Hub of a driven rail wheel on a pallet shuttle. Lengths count outward from the outer face of the axle bearing's inner ring.

- Axle: 34 mm seat, ground to k6, ending at 49 mm, with an M10 thread in its end. A key 10 x 8 x 32 is centred at 28 mm.
- The hub locates against the inner ring, 47 mm outside. The bearing's housing reaches 4 mm and is open to 58 mm diameter.
- A polyurethane tyre is cast round the hub: 115 mm outside, from 12.5 to 60.5 mm, at least 9 mm thick.
- An end washer, 46 mm across and 8 thick, clamps the hub. It must lie below a flat cap, 88 mm across, on the outer face; the cap's four M4 screws stand on a 65 mm circle.
- Loads: 6.9 kN radial, 90 N m.
- The wheel must come off with a puller.
- Quantity: 1,200 a year.

Everything but the keyway and four threads is round, so the hub is turned from C45. Rim, recess and bore are cut in one chucking, which keeps the tyre true to the axle.

A nose 45 mm across and 12.5 long reaches through the housing and touches only the bearing's inner ring. The bore is H7 and sits on the k6 seat with next to no play. At 90 N m the key presses with 90 / 0.017 = 5.3 kN.

A recess 48 mm wide and 11 deep takes the end washer, 3 mm below the cap. Its floor lies at 49.5 mm, half a millimetre past the axle's end, so the washer clamps the hub and not the axle.

The rim is 96 mm across and leaves 9.5 mm of tyre. It drops to 90 mm at both edges, so the polyurethane also grips round its shoulders. The cap's M4 threads, 9 mm deep, serve the puller too.

The part in OpenSCAD (millimetres):

```openscad
// Wheel hub. Its rim is knurled, blasted and primed for the tyre; the knurl isn't drawn

$fn = 96;
eps = 0.01;

// M4
THREAD = 4;
PITCH = 0.7;
TAP_DRILL = 3.3;

KEY = [10, 3.3];  // DIN 6885 for a 34 shaft: width, depth in hub
BELLY_X = 403;
WHEEL_BORE = 34;
BEARING_W = 28;
NOSE_D = 45;  // bears on the inner ring only

// Lengths count from the cartridge plate's outer face
BEARING_IN = -17;
BEARING_OUT = BEARING_IN + BEARING_W;

WHEEL_W = 48;
WHEEL_X = 426.5;
HUB_D = 90;
HUB_RIM_D = 96;
TYRE_LIP = 3;
HUB_X = BELLY_X + BEARING_OUT;
HUB_RECESS_D = 48;
HUB_RECESS = 11;
HUB_CAP_SCREWS = 65;

HUB_IN = WHEEL_X - HUB_X;
HUB_OUT = WHEEL_X + WHEEL_W - HUB_X;
HUB_RIM = [
    [HUB_D / 2, HUB_IN],
    [HUB_D / 2, HUB_IN + TYRE_LIP],
    [HUB_RIM_D / 2, HUB_IN + TYRE_LIP + 3],
    [HUB_RIM_D / 2, HUB_OUT - TYRE_LIP - 3],
    [HUB_D / 2, HUB_OUT - TYRE_LIP],
    [HUB_D / 2, HUB_OUT]
];

bore = WHEEL_BORE / 2;

// A blind tapped hole, down from z = 0. Threads are plain, at the major diameter.
module tapped(blind) {
    depth = blind + 3 * PITCH;
    rotate_extrude()
        polygon([
            [0, eps],
            [THREAD / 2, eps],
            [THREAD / 2, -blind],
            [TAP_DRILL / 2, -blind],
            [TAP_DRILL / 2, -depth],
            [0, -depth - 0.3 * TAP_DRILL]
        ]);
}

// Cuts a DIN 6885 keyway along the whole bore.
module keyway(length) {
    translate([0, -KEY[0] / 2, -length])
        cube([bore + KEY[1], KEY[0], 3 * length]);
}

difference() {
    rotate_extrude()
        polygon(concat(
            [[bore + 1, 0], [NOSE_D / 2, 0], [NOSE_D / 2, HUB_IN]],
            HUB_RIM,
            [
                [HUB_RECESS_D / 2, HUB_OUT],
                [HUB_RECESS_D / 2, HUB_OUT - HUB_RECESS],
                [bore, HUB_OUT - HUB_RECESS],
                [bore, 1]
            ]
        ));

    keyway(HUB_OUT);

    for (k = [0:3])
        rotate([0, 0, 90 * k])
            translate([HUB_CAP_SCREWS / 2, 0, HUB_OUT])
                tapped(blind = 9);
}
```
